Design the catch that keeps the front door of a bicycle oil lamp shut. Coordinates: x forward, y sideways from the lamp's middle, z up from the tank's foot.

It mounts inside the back wall, face at x = -20.5, where y = -22 to 0 and z = 33 to 50 are free for a thin foot. The side wall's inner face is at y = -24.5. The shut door lies from x = 21 to 22, with a slot at y = -21.8 to -16.5, z = 33.6 to 41.4. The front flange is notched behind it from y = -21.9 inward. In front of the door a flared bezel leaves little room: 8 mm ahead, its back is 27 mm from the lens axis (y = 0, z = 60).

The door swings about y = 35.5 and may sag slightly. It must snap shut and open with at most 15 N at its rim, 78 mm from the hinge, so 20 N at the slot. Warm, wet, 30,000 a year.

The catch has to reach from the back wall to the door, and that length is useful: a long leaf bends far without yielding. I stamp and bend it from 0.8 mm spring stainless 301, 6.2 mm wide, with a foot for two 2 mm rivets.

The leaf runs straight forward at y = -20.8, in line with the door's pull, so pulling cannot hook it tighter. In front of the door it bends out into a knee with a 40-degree flank, which holds the slot's edge and yields to a firm pull. A 45-degree ramp lets the closing door push it aside.

Over 42 mm the leaf's stiffness is 3EI/L³, about 2 N/mm. The knee has to give way by only about 1.5 mm, which alone would hold the door with 2 to 3 N at the rim. With the root bend set about 3 mm further outward I estimate 6 to 12 N, still to be tested.

The nose's upper corner is cut off by 3.5 mm. This lets it find the slot of a sagging door, and keeps it off the bezel. Bends have an inside radius of 3.2 mm, four times the thickness.

The part in CadQuery (millimetres):

```python
"""Door catch."""

from math import radians, tan
import cadquery as cq

SHEET = 0.5
RIVET_PLAY = 0.1
BODY_D = 42
FRONT = BODY_D / 2
CATCH_T, CATCH_W, CATCH_RIVET, CATCH_RIVETS_Y, CATCH_RIVET_Z = 0.8, 6.2, 2, (6.5, 12.5), 45.5
CATCH_R = 4 * CATCH_T
DOOR_CATCH_Y = -20.8
DOOR_CATCH_Z = 37.5
KNEE = 3.4
KNEE_ANGLE = 40
LEAD_IN = 45
RAMP = 5.4
NOSE = 3.5


def sheet(t, *corners):
    """Section of bent sheet. Corners of its middle line: (u, v, inside radius)."""
    points = [cq.Vector(*corner[:2]) for corner in corners]
    middle = [points[0]]
    for before, corner, after, (*_, r) in zip(points, points[1:], points[2:], corners[1:]):
        back, on = (before - corner).normalized(), (after - corner).normalized()
        reach = (r + t / 2) / tan(back.getAngle(on) / 2)
        middle += [corner + back * reach, corner + on * reach]
    middle.append(points[-1])

    left, right = [], []
    for a, b in zip(middle[::2], middle[1::2]):
        along = (b - a).normalized()
        aside = cq.Vector(-along.y, along.x) * (t / 2)
        left += [(p.x, p.y) for p in (a + aside, b + aside)]
        right += [(p.x, p.y) for p in (a - aside, b - aside)]

    section = cq.Workplane("XY").moveTo(*right[0])
    for side in (left, right[::-1]):
        section = section.lineTo(*side[0]).lineTo(*side[1])
        for bend_end, straight_end in zip(side[2::2], side[3::2]):
            section = section.tangentArcPoint(bend_end, relative=False).lineTo(*straight_end)
    return section.close()


def catch_foot(y0, y1, z0):  # lies on the back wall
    wall = cq.Workplane("YZ", origin=(SHEET - FRONT, 0, 0))
    z1 = CATCH_RIVET_Z + 2 * CATCH_RIVET
    rivets = (
        wall.pushPoints([(-y, CATCH_RIVET_Z) for y in CATCH_RIVETS_Y])
        .circle((CATCH_RIVET + RIVET_PLAY) / 2)
        .extrude(CATCH_T)
    )
    return (
        wall.moveTo((y0 + y1) / 2, (z0 + z1) / 2)
        .rect(y1 - y0, z1 - z0)
        .extrude(CATCH_T)
        .edges("|X")
        .fillet(CATCH_T)
        .cut(rivets)
    )


def door_catch_line():
    crest = cq.Vector(FRONT + KNEE / tan(radians(KNEE_ANGLE)), DOOR_CATCH_Y - KNEE)
    x, tip = SHEET + CATCH_T / 2 - FRONT, crest + cq.Vector(1 / tan(radians(LEAD_IN)), 1) * RAMP
    return [(x, -CATCH_RIVETS_Y[1]), (x, DOOR_CATCH_Y, CATCH_R), (FRONT, DOOR_CATCH_Y, CATCH_R), (crest.x, crest.y, CATCH_R), (tip.x, tip.y)]


part = (
    sheet(CATCH_T, *door_catch_line())
    .extrude(CATCH_W / 2, both=True)
    .translate((0, 0, DOOR_CATCH_Z))
)
# its sloped nose finds the slot of a door that sags in its hinge, and clears the bezel
part = part.faces(">Z").edges(">X").chamfer(NOSE)
part = part.union(catch_foot(DOOR_CATCH_Y + CATCH_R + CATCH_T / 2, 2 * CATCH_RIVET - CATCH_RIVETS_Y[0], DOOR_CATCH_Z - CATCH_W / 2))

result = part
```
